- Closes the hand port in the side of a floating survey instrument. It is opened after every run, by a wet hand and without tools.
- The port is a stainless collar, 101.6 mm outside. From its mouth inward: a smooth bore of 94 mm, 8.5 mm deep, with a slight lead-in; then an M90 x 2 thread down to 24 mm.
- It must keep out silty water, splashed or up to 20 mm deep over the port's lower edge.
- It also carries a drier into the hull: a tin 63 mm across and 22 mm long, with an M5 stud 7 mm long. The tin is unscrewed and baked after each run.
- Full sun before launch, cold water after; allow a rise of 25 K.
- Five a year.

A stainless cap could gall in a stainless collar, so I turn this one from acetal, which runs dry on steel. Acetal grows: 94 mm × 0.00011 × 25 K is about 0.26 mm. The pilot is therefore 93.7 mm, 0.3 under its bore.

The seal is a radial O-ring, 90 x 2.5, so it doesn't depend on how hard someone tightens the cap. A groove bottom of 90 mm leaves 2 mm for the 2.5 mm cord. Pilot, groove and thread are cut in one chucking and so run true. Behind the pilot, a neck of 87 mm gives the thread a run-out; the thread ends at 19 mm, with a chamfer to start it.

The rim is 104 mm across and 9 mm thick, just proud of the collar, and knurled for grip. A hollow 70 mm wide and 12 mm deep takes just over half the tin's length. Its M5 hole is blind and leaves almost 4 mm of solid cap, so no water follows the stud.

The part in OpenSCAD (millimetres):

```openscad
// Port cap. It is screwed home by its knurled rim, on the collar's mouth at z = 0. The O-ring lies in its pilot, and the drier in its hollow.

$fn = 180;
eps = 0.01;

PITCH = 0.8;  // M5
O_GROOVE_W = 3.3;  // width of the face groove for a 2.5 cord
PORT_THREAD = 90;
PORT_SEAT_D = 94;
CAP_PLAY = 0.3;  // on its pilot and its thread's flanks: the acetal grows by 0.25 in the sun
CAP_D = 104;
CAP_T = 9;
CAP_EDGE = 1;
CAP_PILOT_D = PORT_SEAT_D - CAP_PLAY;
CAP_PILOT_L = 8;
CAP_L = 19;
CAP_HOLLOW = [70, 12];  // diameter and depth
CAP_GROOVE_D = 90;
CAP_GROOVE_Z = 2.5;
CAP_NECK_D = 87;
CAP_NECK_L = 3.3;
DRIER_TAP = 8.5;

rim = CAP_D / 2;
pilot = CAP_PILOT_D / 2;
root = CAP_GROOVE_D / 2;
neck = CAP_NECK_D / 2;
thread = PORT_THREAD / 2;
e = CAP_EDGE;
groove = CAP_GROOVE_Z + O_GROOVE_W;
run_out = CAP_PILOT_L + CAP_NECK_L;
hollow = CAP_HOLLOW[0] / 2;
floor_z = CAP_HOLLOW[1] - CAP_L;

// A tapped hole that goes down from z = 0, with the drilled hole beneath it.
module blind_hole(d, depth, pitch) {
    drill = d - pitch;
    drilled = depth + 3 * pitch;
    rotate_extrude()
        polygon([
            [0, eps], [d / 2, eps], [d / 2, -depth], [drill / 2, -depth],
            [drill / 2, -drilled], [0, -drilled - 0.3 * drill]
        ]);
}

module cap() {
    difference() {
        rotate_extrude()
            polygon([
                [0, CAP_T], [rim - e, CAP_T], [rim, CAP_T - e], [rim, 0],
                [pilot, 0], [pilot, -CAP_GROOVE_Z], [root, -CAP_GROOVE_Z], [root, -groove], [pilot, -groove],
                [pilot, -CAP_PILOT_L], [neck, -CAP_PILOT_L], [neck, -run_out],
                [thread, -run_out], [thread, thread - neck - CAP_L], [neck, -CAP_L],
                [hollow, -CAP_L], [hollow, floor_z], [0, floor_z]
            ]);
        translate([0, 0, floor_z])
            rotate([180, 0, 0])
                blind_hole(5, DRIER_TAP, PITCH);
    }
}

cap();
```
